Each wheel of a small crawler needs a link from its gearmotor to a bought model-car wheel; 400 links a year.

Distances run outward from the motor's face.
- Shaft: 4 mm across, ends at 10, with a flat 1.5 mm from its axis.
- The motor housing's wall, which stands still, ends at 3.
- Wheel: hexagonal socket 12.1 across flats with 1.7 mm corner radii, from 23 to 28. An M4 x 10 screw comes in from outside and reaches 6.5 mm past the socket's floor.
- Torque to 0.45 N·m, both ways. The wheel's load of 4 N acts at 24.
- The wheel must come off without disturbing the shaft joint.
- Damp, dusty floors.

A 12 mm hexagon at one end means 12 mm hexagon bar: its own flats drive the wheel, and the rest is turned, drilled and tapped. Brass C360 cuts fast, and nickel plating protects it from damp.

The piece is 24.5 mm long. It starts 0.5 mm outside the housing wall and bottoms in the wheel's socket. Seven millimetres stay hexagonal, with the corners turned down to 13.2 mm so that they clear the socket's rounded ones. The remainder is a round neck of 11.5.

The shaft reaches 6.5 mm into a reamed 4 mm bore, 8 deep. Two M3 set screws stand 3.5 mm from the end: the first bears on the flat and carries the torque, the second sits 120° round. From the other end an M4 thread, 9 deep, takes the wheel screw, so the wheel comes off alone.

The model, in OpenSCAD:

```openscad
// Hex adapter. z = 0 is its inner end, 3.5 outside the motor's face; z runs outward, to the wheel.

$fn = 96;
eps = 0.01;

WHEEL_X = 83;  // half the track
AXLE_W = 124;
SHAFT_D = 4;
HEX_AF = 12;
HEX_FLOOR = 4;
ADAPTER_X = AXLE_W / 2 + 0.5;
ADAPTER_L = WHEEL_X + HEX_FLOOR - ADAPTER_X;
ADAPTER_D = 11.5;
ADAPTER_HEX_L = 7;
ADAPTER_CORNERS = 13.2;
ADAPTER_BORE_L = 8;
ADAPTER_THREAD_L = 9;
SET_SCREW_Z = 3.5;
SET_SCREW_TURNS = [0, 120];  // the first bears on the shaft's flat

r = ADAPTER_D / 2;
top = ADAPTER_CORNERS / 2;
neck = ADAPTER_L - ADAPTER_HEX_L;

// A round piece about z from its half section.
module turned(points) {
    rotate_extrude() polygon(points);
}

module blank() {
    intersection() {
        linear_extrude(ADAPTER_L) circle(r = HEX_AF / 2 / cos(30), $fn = 6);
        turned([
            [0, 0], [r - 0.4, 0], [r, 0.4], [r, neck - 1],
            [top, neck], [top, ADAPTER_L - 0.8],
            [top - 0.8, ADAPTER_L], [0, ADAPTER_L]
        ]);
    }
}

module bore() {
    turned([
        [0, -eps], [SHAFT_D / 2 + 0.3, -eps],
        [SHAFT_D / 2 + 0.3, 0], [SHAFT_D / 2, 0.3],
        [SHAFT_D / 2, ADAPTER_BORE_L], [1.9, ADAPTER_BORE_L],
        [1.9, ADAPTER_BORE_L + 0.6], [1.65, ADAPTER_BORE_L + 0.7],
        [1.65, ADAPTER_L - ADAPTER_THREAD_L], [2, ADAPTER_L - ADAPTER_THREAD_L],
        [2, ADAPTER_L + eps], [0, ADAPTER_L + eps]
    ]);
}

difference() {
    blank();
    bore();
    for (turn = SET_SCREW_TURNS)  // two M3 set screws
        translate([0, 0, SET_SCREW_Z])
            rotate([0, 90, turn])
                cylinder(r = 1.5, h = ADAPTER_D);
}
```
